The upper mast of a field robot slides on this inner member and is set at two heights, 50 mm apart. Take the lower of two fixing bolts as zero. These M8 bolts, at 0 and 45 mm, come from behind through the lower mast and reach 16 mm into the part. The upper mast is a square tube, 32.1 mm inside with a 3 mm wall; its foot is at 72 mm in the low position, where its two rear holes for M8 screws stand at 115 and 165 mm. A sideways or fore-and-aft push of 100 N can act 525 mm up. Rain gets in, and the height is changed in the field. Yearly need: 100.

Bolts and screws all enter from the rear and have nothing behind them to take a nut, so the part itself must hold the threads. A solid 31 mm square bar of 6063-T6 gives room for M8 threads 20 mm deep, in blind holes drilled to 24 mm. A tube would offer only its wall.

The 31 mm section leaves 1.1 mm in all inside the upper mast, enough to slide freely; the screws then pull the tube's rear wall onto the bar.

There are five threads in one face: two for the fixing bolts, and three at 115, 165 and 215 mm. The upper mast uses two neighbouring ones, which gives both heights. The bar is 277 mm long, so 118 mm still stands inside the tube in the high position.

The push makes 48 N m at the upper fixing bolt, about 13 MPa. The bar is sawn, milled to size, drilled, tapped and anodised, since a thin hard coat suits a sliding fit.

The part in OpenSCAD (millimetres):

```openscad
// Spigot. Its foot is at z = 0, 37 mm below the lower fixing bolt; the rear is +y.
// The heights listed below are from the ground.

$fn = 96;

TUBE_R = 3;
SPIGOT = 31;
SPIGOT_FOOT = 998;
SPIGOT_TOP = 1275;
SPLICE_BOLTS = [1035, 1080];
SPIGOT_TAPS = [1150, 1200, 1250];  // the upper mast takes two of them
SPIGOT_THREAD = 20;

eps = 0.01;

taps = [for (z = concat(SPLICE_BOLTS, SPIGOT_TAPS)) z - SPIGOT_FOOT];

// blind hole from the rear face
module hole(d, depth) {
    translate([0, SPIGOT / 2 + eps, 0])
        rotate([90, 0, 0])
            cylinder(d = d, h = depth + eps);
}

module spigot() {
    difference() {
        linear_extrude(SPIGOT_TOP - SPIGOT_FOOT)
            offset(r = TUBE_R)
                square(SPIGOT - 2 * TUBE_R, center = true);

        for (z = taps)
            translate([0, 0, z]) {
                hole(8, SPIGOT_THREAD);  // M8
                hole(6.8, SPIGOT_THREAD + 4);
            }
    }
}

spigot();
```
